Needed: the closed side wall of a robot's control console, 200 a year. Datum: floor under the robot's swivel axis, x forward, z up; mm.

- Outer face at y 216; deck at z 100, roof sheet's underside at z 1,040, front edge at x -274.
- The console's rear face is at x -783 up to z 802, then a 45° desk rises to the roof. Both meet this wall through 30 mm chamfers; the rear panel's edge is at y 185.
- A post behind the front edge, outer face y 214, has M6 threads at x -289, z 170, 571 and 972.
- Three panel sockets for 22.5 holes at x -500, -420 and -340, z 830.
- Two hand units of up to 1.1 kg park below the sockets by their magnetic backs.
- Cartons and people brush past it.

Magnets must hold on this wall and its neighbours are to be welded to it, so it is sheet steel: 2 mm DC01, laser-cut and bent. The thickness also fills the gap between the post at y 214 and the outer face at 216.

I fold the two chamfers from the wall itself, one along the rear edge and one along the desk. That saves two separate strips with a weld on each side, and the folds stiffen the long free edges. Each strip turns in by 45° and is about 40 mm wide, which brings it to the rear panel's edge. Where the two meet at the knee, their ends are mitred, with 1 mm of relief so that the bends don't tear into each other. If the flat strips ended where their bends do, the mitred edges would stand 4 mm apart, and that slot would let dust into a console that this wall should close. So each flat runs on a little past its bend, which brings its mitred edge 1 mm nearer the other; the 2 mm left between them, and the relief at the bends, are welded shut and ground flush.

The front edge has three 6.6 mm holes for the post's M6 screws. The socket holes are round, 22.5 mm, and cut with the outline.

The part in build123d (millimetres):

```python
"""Plain side."""

import math
from build123d import *

X, Y, Z, ORIGIN = Vector(1, 0, 0), Vector(0, 1, 0), Vector(0, 0, 1), Vector(0, 0, 0)
CUT = Mode.SUBTRACT
CLEARANCE = {3: 3.4, 4: 4.5, 5: 5.5, 6: 6.6, 8: 9, 10: 11, 12: 13.5}
MOUNT_Z = 1040
TUBE = 90
DECK = 10
DECK_Z = TUBE + DECK
SKIN, SEAM_GAP = 2, 2
CABINET_REAR = -783
CABINET_SEAM = -273
CABINET_HALF = 216
BEVEL = 30
DESK_Z = 802
SCREW_LEVELS, SEAM_SCREW, FRONT_SCREW_X = (170, 571, 972), 16, 185
BUTTON_HOLE = 22.5
SIDE_SOCKET_X = {"release": -500, "pendant": -420, "guard": -340}
SIDE_SOCKET_Z = 830


def facing(point, way):
    """The plane through a point that looks along way."""
    return Plane(point, x_dir=Y if abs(way.X) > 0.9 else X - way * way.X, z_dir=way)


def spun(outline):
    """A solid of revolution about Z through (diameter, z); a third number is the radius of the arc that ends there."""
    with BuildPart() as solid:
        with BuildSketch(Plane.XZ):
            with BuildLine():
                for a, b in zip(outline, [*outline[1:], outline[0]]):
                    if len(b) > 2:
                        RadiusArc((a[0] / 2, a[1]), (b[0] / 2, b[1]), b[2])
                    else:
                        Line((a[0] / 2, a[1]), (b[0] / 2, b[1]))
            make_face()
        revolve(axis=Axis.Z)
    return solid.part


def turned(outline, points=(ORIGIN,), way=Z, mode=Mode.ADD):
    solid = spun(outline)
    add([facing(p, way) * solid for p in points], mode=mode)


def drum(d, start, end, points=(ORIGIN,), way=Z, bore=0, mode=Mode.ADD):
    turned([(bore, start), (d, start), (d, end), (bore, end)], points, way, mode)


def holes(points, way, d, depth):
    """Plain holes from mouths that look along way."""
    drum(d, -depth, 0, points, way, mode=CUT)


def prism(plane, points, thick, mode=Mode.ADD):
    with BuildSketch(plane) as outline:
        Polygon(*points, align=None)
    extrude(outline.sketch, thick, dir=plane.z_dir, mode=mode)


def bevel_flange(start, end, out, up, length, stretch, past=(0, 0)):
    """A flange bent 45 degrees toward up from an edge of a panel's outer face; stretch mitres its two ends, and past runs the flat on beyond the bend's."""
    along, way, normal = (end - start).normalized(), (out + up).normalized(), (up - out).normalized()
    centre = start + up * 2 * SKIN
    edge = Face(Wire.make_polygon([start, end, end + up * SKIN, start + up * SKIN]))
    revolve(edge, Axis(centre, out.cross(up)), 45)
    root = centre - normal * 2 * SKIN
    first, last = root - along * past[0], root + (end - start) + along * past[1]
    flat = [first, last, last + way * length + along * stretch[1], first + way * length - along * stretch[0]]
    extrude(Face(Wire.make_polygon(flat)), SKIN, dir=normal)


SIDE_SCREWS = {x: [Vector(x, -CABINET_HALF, z) for z in SCREW_LEVELS] for x in (CABINET_SEAM - SEAM_SCREW, CABINET_SEAM + SEAM_SCREW, FRONT_SCREW_X)}
DESK_UP, DESK_OUT = (X + Z).normalized(), (Z - X).normalized()
SIDE_SOCKETS = {name: Vector(x, CABINET_HALF, SIDE_SOCKET_Z) for name, x in SIDE_SOCKET_X.items()}


def console_side():
    """The side toward -y, with its two bevels."""
    setback = BEVEL + 2 * SKIN * math.tan(math.radians(22.5))
    knee = Vector(CABINET_REAR + setback, -CABINET_HALF, DESK_Z - setback * math.tan(math.radians(22.5)))
    foot, top, seam = Vector(knee.X, knee.Y, DECK_Z), knee + (X + Z) * (MOUNT_Z - knee.Z), CABINET_SEAM - SEAM_GAP / 2
    length, relief = BEVEL * math.sqrt(2) - SKIN, 1
    mitre = length * math.sin(math.radians(45)) * math.tan(math.radians(22.5))
    past = 1 / math.cos(math.radians(22.5))  # brings each mitred edge 1 nearer the other; the 2 left are welded shut, with the relief
    prism(Plane.XZ.offset(CABINET_HALF), [(foot.X, DECK_Z), (seam, DECK_Z), (seam, MOUNT_Z), (top.X, MOUNT_Z), (knee.X, knee.Z)], -SKIN)
    bevel_flange(foot, knee - Z * relief, -X, Y, length, (0, mitre), (0, past))
    bevel_flange(knee + DESK_UP * relief, top - DESK_UP * 3 * relief, DESK_OUT, Y, length, (mitre, -length * math.sin(math.radians(45))), (past, 0))
    holes(SIDE_SCREWS[CABINET_SEAM - SEAM_SCREW], -Y, CLEARANCE[6], SKIN)


with BuildPart() as side:
    console_side()
    mirror(about=Plane.XZ, mode=Mode.REPLACE)
    holes(SIDE_SOCKETS.values(), Y, BUTTON_HOLE, SKIN)

result = side.part
```
